Four M4 × 14 screws hold a robot's forearm tube down on its base plate, and this part gives them their thread inside the tube, where no spanner reaches. The tube is 31 mm square inside with 2 mm corner radii; with x from the elbow axis, the screws rise at x 40 and 94, 9 mm either side of the centreline, after passing 8.35 mm of plate and wall, and moving leads leave 8 mm of height above the tube's floor. The arm's load tips the tube with 3 N m; make 96 a year.

Loose nuts would turn and fall in a closed tube, so one plate carries all four threads. It slides in from the open end and lines up with the holes as a unit.

It is 68 × 27 mm. The width equals the flat part of the tube's floor, so the plate doesn't ride up on the corner radii. The length covers the 54 mm screw spacing with 7 mm beyond each hole.

The thickness is 6.35 mm. The screws reach 14 − 8.35 = 5.65 mm into it, 1.4 times their diameter, and don't come out on top where the leads move. The plate also stays 1.6 mm below them.

Tipping by 3 N m over 54 mm loads each of two screws with 28 N, which threads in aluminium 6061-T6 bear easily. The plate is laser-cut, drilled, tapped and tumbled, so no sharp edge meets the leads.

CAD program (CadQuery, mm):

```python
"""Nut plate."""

import cadquery as cq

THICK = 6.35
TUBE = 35
TUBE_CORNER = 4
SIDES = (-1, 1)
TUBE_SCREWS = [(x, side * 9) for x in (40, 94) for side in SIDES]


def make_nut_plate():
    """It lies inside the forearm"""
    start, end = TUBE_SCREWS[0][0] - 7, TUBE_SCREWS[-1][0] + 7
    return (
        cq.Workplane("XY")
        .center((start + end) / 2, 0)
        .rect(end - start, TUBE - 2 * TUBE_CORNER)
        .extrude(THICK)
        .edges("|Z")
        .fillet(4)
        .faces(">Z")
        .workplane(origin=(0, 0, THICK))
        .pushPoints(TUBE_SCREWS)
        .hole(4)
    )


result = make_nut_plate()
```
